This is the link between a vertical guide and the two arms that hold a pipetting head, which pushes up with 400 N, 98 mm in front of the guide blocks. From the middle of the blocks' common face, four blocks 34 mm wide and 61.4 mm long sit at x ±33, z ±38 (M4 on a 26 mm square), the arms lie against x ±53 (three M5 at 38 mm pitch, 4 mm dowels at z ±12), and a nut bracket lies on top at z 70 (M5 at 18 mm pitch, 5 mm dowels at x ±32). Above the left arm, the flag of the guide's home sensor lies against x -53 (M3 at z 58 and 65). A 24 mm ball nut hangs behind it with its axis 12 mm behind the face, a cover leaves 25 mm in front of the face, and 200 are needed a year.

The plate must cover blocks that span 76 + 61.4 = 137.4 mm, so it is 140 mm high, 106 mm wide and 16 mm thick. It is milled from 6061-T6 and anodised black. An M4 × 20 screw through 16 mm reaches 4 mm into a block, and the edges have room for M5 threads and 5 mm dowels.

A nut of 12 mm radius on an axis 12 mm behind the face would just touch it. A groove 28 mm wide and 2 mm deep gives it air.

On the right a lip 2 mm high lies against the sides of both blocks. It sets the plate square to the rail without measuring.

Each arm brings 200 N at about 90 mm from its screws, or 18 N m. The outer screws are 76 mm apart and see about 240 N. A 22 × 96 mm window in the middle, between the screw rows, saves some 80 g.

The part in CadQuery (millimetres):

```python
"""Carriage plate. Its front face is at y = 0, and the face that lies on the blocks at y = 16; x and z start from its middle."""

import cadquery as cq


def both(size):
    return -size, size


def grid(firsts, seconds):
    return [(u, v) for u in firsts for v in seconds]


def row(count, pitch):
    return [(k - (count - 1) / 2) * pitch for k in range(count)]


THREAD_PITCH = {2: 0.4, 2.5: 0.45, 3: 0.5, 4: 0.7, 5: 0.8, 6: 1, 8: 1.25}
CLEARANCE = {2.5: 2.9, 3: 3.4, 4: 4.5, 5: 5.5, 6: 6.6}
THREAD_DEPTH = {2: 5, 2.5: 5, 3: 7, 4: 9, 5: 11.5, 6: 12}
TIGHT = 0.02  # dowel holes are reamed so much under size where the dowel is pressed in
CHANNEL_R = 7
SLOT_X = 58
DOWEL_D, DOWEL_L = 5, 16
DOWEL_DEPTH = DOWEL_L / 2 + 2
LIFT_RAIL = dict(block_w=34, along=26, across=26)
LIFT_RAIL_X = 33
CARRIAGE_H = 140
CARRIAGE_T = 16
CARRIAGE_GROOVE = (28, 2)
CARRIAGE_WINDOW = (22, 96)
DATUM_X, DATUM_H = LIFT_RAIL_X + LIFT_RAIL["block_w"] / 2, 2  # a lip that lies against the right-hand blocks
LIFT_BLOCKS = grid(both(LIFT_RAIL_X), both(38))
CARRIAGE_SCREWS = [(x + dx, z + dz) for x, z in LIFT_BLOCKS for dx, dz in grid(both(LIFT_RAIL["across"] / 2), both(LIFT_RAIL["along"] / 2))]
ARM_T = 10
CARRIAGE_X = SLOT_X - ARM_T / 2
ARM_SCREW_Z = row(3, 38)
ARM_DOWEL_Z = both(12)
PIN_D, PIN_L = 4, 12
PIN_DEPTH = PIN_L / 2 + 2
BRACKET_SCREW_X, BRACKET_DOWEL_X = row(3, 18), both(32)
LIFT_FLAG_SCREW_Z = (58, 65)


def bored(body, face, points, diameter, depth):
    """Cut holes that go into the body from a plane on its face."""
    return body.cut(cq.Workplane(face).pushPoints(points).circle(diameter / 2).extrude(-depth))


def tapped(body, face, points, size, depth=None):
    depth = depth or THREAD_DEPTH[size]
    body = bored(body, face, points, size, depth)
    return bored(body, face, points, size - THREAD_PITCH[size], depth + 2 * THREAD_PITCH[size])


# Planes on the faces; on the sides and the top, local x runs along the middle of the thickness
front = cq.Plane.named("XZ")
left = cq.Plane(origin=(-CARRIAGE_X, CARRIAGE_T / 2, 0), xDir=(0, 0, 1), normal=(-1, 0, 0))
right = cq.Plane(origin=(CARRIAGE_X, CARRIAGE_T / 2, 0), xDir=(0, 0, 1), normal=(1, 0, 0))
top = cq.Plane(origin=(0, CARRIAGE_T / 2, CARRIAGE_H / 2), xDir=(1, 0, 0), normal=(0, 0, 1))

groove_w, groove_depth = CARRIAGE_GROOVE
window_w, window_h = CARRIAGE_WINDOW

groove = (
    cq.Workplane("XY")
    .box(groove_w, groove_depth, CARRIAGE_H, centered=(True, False, True))
    .translate((0, CARRIAGE_T - groove_depth, 0))
)
lip = (
    cq.Workplane("XY")
    .box(CARRIAGE_X - DATUM_X, DATUM_H, CARRIAGE_H, centered=(False, False, True))
    .translate((DATUM_X, CARRIAGE_T, 0))
)
window = (
    cq.Workplane("XY")
    .box(window_w, CARRIAGE_T, window_h, centered=(True, False, True))
    .edges("|Y")
    .fillet(CHANNEL_R)
)

plate = (
    cq.Workplane("XY")
    .box(2 * CARRIAGE_X, CARRIAGE_T, CARRIAGE_H, centered=(True, False, True))
    .cut(groove)
    .union(lip)
    .cut(window)
)
plate = bored(plate, front, CARRIAGE_SCREWS, CLEARANCE[4], CARRIAGE_T)
for side in (right, left):
    plate = tapped(plate, side, grid(ARM_SCREW_Z, [0]), 5)
    plate = bored(plate, side, grid(ARM_DOWEL_Z, [0]), PIN_D - TIGHT, PIN_DEPTH)
plate = tapped(plate, left, grid(LIFT_FLAG_SCREW_Z, [0]), 3, 6)
plate = tapped(plate, top, grid(BRACKET_SCREW_X, [0]), 5)
plate = bored(plate, top, grid(BRACKET_DOWEL_X, [0]), DOWEL_D - TIGHT, DOWEL_DEPTH)

result = plate
```
